A solar toy car needs 100,000 of these a year, two per car, to carry its driven tyres. Distances are from the car's middle.

1. Axle: plain steel wire of 1.0 mm, ending at 14.85 mm. A child presses the part on by thumb. Afterwards no metal end may show, and the axle's end must set the depth.
2. Tyre: rubber, 2.7 mm wide, lying from 12.9 to 15.6 mm. Its relaxed bore is 6.3 mm, with a groove 0.25 mm deep and 1.0 mm wide round the middle. It must not creep off.
3. The chassis rib that bears the axle has its outer face at 12.3 mm. The part limits the axle's end float to 0.3 mm there, with little rubbing.
4. Load: 25 N from a thumb on the roof; 0.072 mN·m of drive torque at most.

Light weight, dry rubbing on the chassis and a press fit all point to injection moulded nylon.

The outer end is closed by 0.75 mm, which covers the wire and stops it at the right depth. Behind that, three ribs on a 0.92 mm circle grip the axle over 1.6 mm. The rest of the bore clears it, so a thumb can press the hub on.

The rim is 6.6 mm across, so it stretches the tyre by 5%, and a bead 0.2 mm high sits in the tyre's groove. Rim and boss are joined by a web about 0.9 mm thick, recessed from both faces, which saves material and avoids a thick core that would sink.

A stub of 2.4 mm diameter reaches in to 12.6 mm, leaving the 0.3 mm of float. Only this small end can touch the rib, so it rubs at a short radius.

The part in CadQuery (millimetres):

```python
"""Rear hub. Its outer face, 15.6 mm from the car's middle, lies on z = 0; the stub points to +z, toward the middle."""

import cadquery as cq

RIB = 1.0
LEAD_IN = 0.3
SHAFT_D = 1.0  # steel wire
BORE_PLAY, LAND_W = 0.15, 0.2  # the bore clears the shaft, and grips it by three ribs of this width
SHAFT_GRIP, GRIP_L = 0.08, 1.6  # on an axle the ribs are so tight and so long: a thumb's 20 N slides them
END_FLOAT = 0.3  # at each hub
TYRE_W = 2.7
TYRE_T = 1.5
BEAD_W, BEAD_H = 0.9, 0.2  # keeps the tyre on its rim
RIM_T, HUB_D, HUB_RECESS, HUB_CAP = 0.6, 2.4, 0.8, 0.75
ROOT_R = 0.2  # inside corners, where the web meets rim and boss
REAR_D = 9.6
REAR_HALF = 15.6
BEARING_X = 11.3  # ribs that bear the rear axle, close to its wheels
REAR_STUB = BEARING_X + RIB + END_FLOAT


def ribbed_bore(shaft_d, grip):
    """Section of a bore that clears its shaft, with three ribs that crush on it."""
    radius = (shaft_d + BORE_PLAY) / 2
    return (
        cq.Sketch()
        .circle(radius)
        .parray(radius, 0, 360, 3)
        .rect(radius, LAND_W, mode="s")
        .reset()
        .circle((shaft_d - grip) / 2)
        .clean()
    )


def funnel(shaft_d, z, way):
    """The lead-in of a ribbed bore that is entered at height z, going up (1) or down (-1)."""
    radius = (shaft_d + BORE_PLAY) / 2
    return (
        cq.Workplane("XZ")
        .polyline([(0, z), (radius + 0.05, z), (radius - 0.17, z + way * LEAD_IN), (0, z + way * LEAD_IN)])
        .close()
        .revolve(360, (0, 0, 0), (0, 1, 0))
    )


def corners_at(height):
    """Selects the corners of the wheel's section at this height."""
    return cq.selectors.BoxSelector((0, height - 0.01, -1), (REAR_D, height + 0.01, 1))


tyre_d = REAR_D
length = REAR_HALF - REAR_STUB

rim, boss, bore, middle = tyre_d / 2 - TYRE_T, HUB_D / 2, (SHAFT_D + BORE_PLAY) / 2, TYRE_W / 2
inner, web, taper, ribs = rim - RIM_T, TYRE_W - HUB_RECESS - 0.2, 0.02, HUB_CAP + GRIP_L + LEAD_IN

section = (
    cq.Sketch()
    .polygon([
        (0, 0), (boss - 0.2, 0), (boss - taper, 0.2), (boss, HUB_RECESS), (inner - taper, HUB_RECESS), (inner, 0), (rim - 0.1, 0), (rim, 0.1),
        (rim, middle - BEAD_W / 2), (rim + BEAD_H, middle - BEAD_W / 2 + BEAD_H), (rim + BEAD_H, middle + BEAD_W / 2 - BEAD_H), (rim, middle + BEAD_W / 2),
        (rim, TYRE_W - 0.1), (rim - 0.1, TYRE_W), (inner, TYRE_W), (inner - taper, web), (boss + taper, web), (boss - taper, length - 0.1), (boss - 0.1, length),
        (bore + LEAD_IN / 2, length), (bore, length - LEAD_IN), (bore, ribs - 0.1), (0, ribs - 0.1), (0, 0),
    ])
    .vertices(corners_at(HUB_RECESS) + corners_at(web))
    .fillet(ROOT_R)
)

grip_bore = (
    cq.Workplane("XY")
    .workplane(offset=HUB_CAP)
    .placeSketch(ribbed_bore(SHAFT_D, SHAFT_GRIP))
    .extrude(ribs - HUB_CAP)
)

wheel = (
    cq.Workplane("XZ")
    .placeSketch(section)
    .revolve(360, (0, 0, 0), (0, 1, 0))
    .cut(grip_bore)
    .cut(funnel(SHAFT_D - 0.1, ribs - 0.1, -1))
)

result = wheel
```
